Along each side of a robot's forearm runs a toothed belt in an open pocket. Each pocket needs a cover, and both sides have the same rim.

The rim is flat, 404 mm long and 108 mm wide. Its front end is a half circle about the wrist axis, and its rear corners have a 14 mm radius. The rim is 10 mm wide, and 8 mm at its rear end. M4 threads lie 75 and 235 mm behind the wrist axis, 48.5 mm above and below the middle, and one lies 49 mm ahead of the axis.

Pulleys and shaft ends stand up to 9 mm proud of the rim, within a band 45 mm wide along the middle, from 22 mm ahead of the axis to 314 mm behind it. The cover may stand 20 mm proud.

It gets knocked against fixtures and comes off whenever a belt is changed. 300 a year.

Knocks and repeated removal ask for a stiff shell with solid screw seats, and 300 a year does not fill a die. I cast it in sand from A356 and face only the rim. The shape is the same above and below its long middle line, so one pattern serves both sides.

The cover is 15 mm high with a 4 mm roof. That leaves 11 mm inside, 2 mm more than the shafts need. The side walls are about 4.5 mm thick at the rim and lean by 1.2° to leave the mould. The outer edge is rounded with 6 mm, so that a knock glances off.

At each screw a round post runs from roof to rim, so tightening doesn't bend the roof. The heads sink 8 mm into the posts, below the surface, with 7 mm of metal under them. A 90° countersink 3.5 mm deep breaks the edge of each hole all round. On the outer side the 6 mm rounding lies 2 to 2.7 mm below the top, so a countersink 0.5 mm deep would miss it and leave an edge of 34 to 42° where a hand grips the cover. This one cuts a face 0.4 to 0.9 mm wide there and leaves about 75°, which needs only the usual deburring. It ends 0.5 mm above the screw heads, and at least 1.8 mm of metal stays between it and the hollow of the cover.

CAD program (CadQuery, mm):

```python
"""Belt cover, lying on its rim. The origin is on the wrist axis in the plane of the rim; x points forward, y across the rim (up or down on the arm), z away from the arm."""

import cadquery as cq

DRAFT = 1.2
CLEAR = {3: 3.4, 4: 4.5, 5: 5.5, 6: 6.6, 8: 9, 10: 11, 16: 18}
CHEEK_R = 54
CHEEK_REAR = -350
COVER_T = 15


def grid(us, vs):
    return [(u, v) for u in us for v in vs]


COVER_SPOTS = [*grid((-235, -75), (-48.5, 48.5)), (49, 0)]


def cheek_outline(inset, rear_r=14, z=0):
    r = CHEEK_R - inset
    rear = CHEEK_REAR + min(inset, 8)
    return (
        cq.Workplane("XY", origin=(0, 0, z))
        .moveTo(rear + rear_r, -r)
        .lineTo(0, -r)
        .threePointArc((r, 0), (0, r))
        .lineTo(rear + rear_r, r)
        .tangentArcPoint((rear, r - rear_r), relative=False)
        .lineTo(rear, rear_r - r)
        .tangentArcPoint((rear + rear_r, -r), relative=False)
        .close()
    )


COVER_STOCK = 2


def cover_body():
    """The belt cover as its pattern has it, parted at the rim."""
    return (
        cheek_outline(0, z=-COVER_STOCK)
        .extrude(COVER_T + COVER_STOCK, taper=DRAFT)
        .faces(">Z")
        .edges()
        .fillet(6)
    )


def cover_core():
    core = (
        cheek_outline(4.5, 9, z=-COVER_STOCK)
        .extrude(COVER_T + COVER_STOCK - 4, taper=2)
        .faces(">Z")
        .edges()
        .fillet(3)
    )
    boss = cq.Solid.makeCone(5.5, 6, COVER_T + COVER_STOCK)
    for u, v in COVER_SPOTS:
        core = core.cut(cq.Workplane(obj=boss.moved(cq.Location((u, v, -COVER_STOCK)))))
    return core


cover = cover_body().cut(cover_core()).cut(cheek_outline(-6).extrude(-15))

result = (
    cover.copyWorkplane(cq.Workplane("XY", origin=(0, 0, COVER_T)))
    .pushPoints(COVER_SPOTS)
    .cboreHole(CLEAR[4], 7.5, 8)
    # countersunk below the rounding, which lies up to 2.7 down at the outer side of the holes; the screw heads start 4 down
    .pushPoints(COVER_SPOTS)
    .cskHole(7.5, 7.5 + 2 * 3.5, 90, depth=4)
)
```
